- What it does: keeps a light opening moment on a robotic finger's outer joint, so that its linkage doesn't rattle. It doesn't open the finger.
- Datum: the joint axis, which carries a 3 mm pin.
- Moment: 3 N mm or more on the straight finger, 15 N mm at most when bent by 86 degrees.
- Room along the pin: 6.2 mm between the fork's sides. A touch sensor's flat lead, 0.8 mm wide, passes the pin 2.3 mm from the middle, on the side away from the outer anchorage.
- Room around it: a steel link passes 2.7 mm in front of the axis, and the inner segment's floor lies 4.8 mm behind it.
- Outer anchorage: a 1 mm hole along the fingertip, 2.5 mm to one side and 2.25 mm behind the axis, from 2 to 8.3 mm above it.
- Inner anchorage: the floor, which a leg can rest on.
- It must survive frequent full bends.
- 1,200 a year, in dry rooms.

A torsion spring round the pin uses room that is otherwise empty. I wind it from 0.45 mm stainless spring wire, with about eight turns at 4 mm mean diameter. The coil takes 4.3 mm of the 6.2 mm along the pin and ends about 0.4 mm short of the sensor's lead. Inside it measures 3.55 mm, and still 3.4 mm on the bent finger, so it doesn't jam on the pin as it tightens. Both legs press backward, which drives the coil forward until the pin stops it. There it reaches 2.5 mm in front of the axis, and the link passes at 2.7 mm. Seven turns of 0.5 mm wire at 5 mm mean diameter would reach 3.5 mm and rub on the link whenever the finger straightens.

Two straight legs, each 8 mm long, finish it. One slips into the fingertip's hole and the other rests on the floor, so neither needs a hook or a screw.

The rate is about 3.7 N mm per radian. Fitted with 55 degrees of preload, the spring gives 3.6 N mm on the straight finger. The program shows the coil centred on the joint axis. Once it rests on the pin, and the outer leg on the back of its hole, the legs lean back 8 degrees more in all. So the free coil must turn 55 + 8 = 63 degrees less than drawn. Bent by 86 degrees the spring gives 9.1 N mm. The wire's stress is then 1.09 x 32 x 9.1 / (π x 0.45³) = 1,110 MPa, which hard-drawn spring wire can take after stress relief.

The part in CadQuery (millimetres):

```python
"""Finger spring, drawn on the straight finger with its coil centred on the joint axis; free, its coil turns 63 degrees less.

z runs along the joint axis, from the outer leg toward the other side; x points behind the axis, y toward the inner segment.
"""

import math
import cadquery as cq

Y = cq.Vector(0, 1, 0)
JOINT_Y = 2.5
FLOOR = 7.3
EAR = 5
SPRING_WIRE = 0.45
SPRING_R = 2  # driven forward onto the pin, the coil reaches 2.5 in front of the axis; the link passes at 2.7
SPRING_PITCH = 0.48
SPRING_LEG = 8
SPRING_TURNS = 8


def polar(radius, angle):
    return cq.Vector(radius * math.cos(math.radians(angle)), radius * math.sin(math.radians(angle)), 0)


def spring_wrap(tip_bend):
    """Degrees of coil between the leg in the distal segment and the leg that rests on the proximal segment's floor."""
    reach = min(FLOOR - JOINT_Y, EAR) - SPRING_WIRE / 2
    lean = math.degrees(math.asin(reach / math.hypot(SPRING_LEG, SPRING_R)) - math.atan2(SPRING_R, SPRING_LEG))
    return 360 * SPRING_TURNS + tip_bend - lean


def spring_path(wrap):
    """Leg, coil about z, leg."""
    coil = cq.Wire.makeHelix(SPRING_PITCH, SPRING_PITCH * wrap / 360, SPRING_R).Edges()[0]
    start, end = coil.startPoint(), coil.endPoint()
    return cq.Wire.assembleEdges([
        cq.Edge.makeLine(start - Y * SPRING_LEG, start),
        coil,
        cq.Edge.makeLine(end, end + polar(SPRING_LEG, wrap + 90)),
    ])


wrap = spring_wrap(0)

path = spring_path(wrap)
result = (
    cq.Workplane(cq.Plane(origin=(SPRING_R, -SPRING_LEG, 0), xDir=(1, 0, 0), normal=(0, 1, 0)))
    .circle(SPRING_WIRE / 2)
    .sweep(path, transition="transformed")
)
```
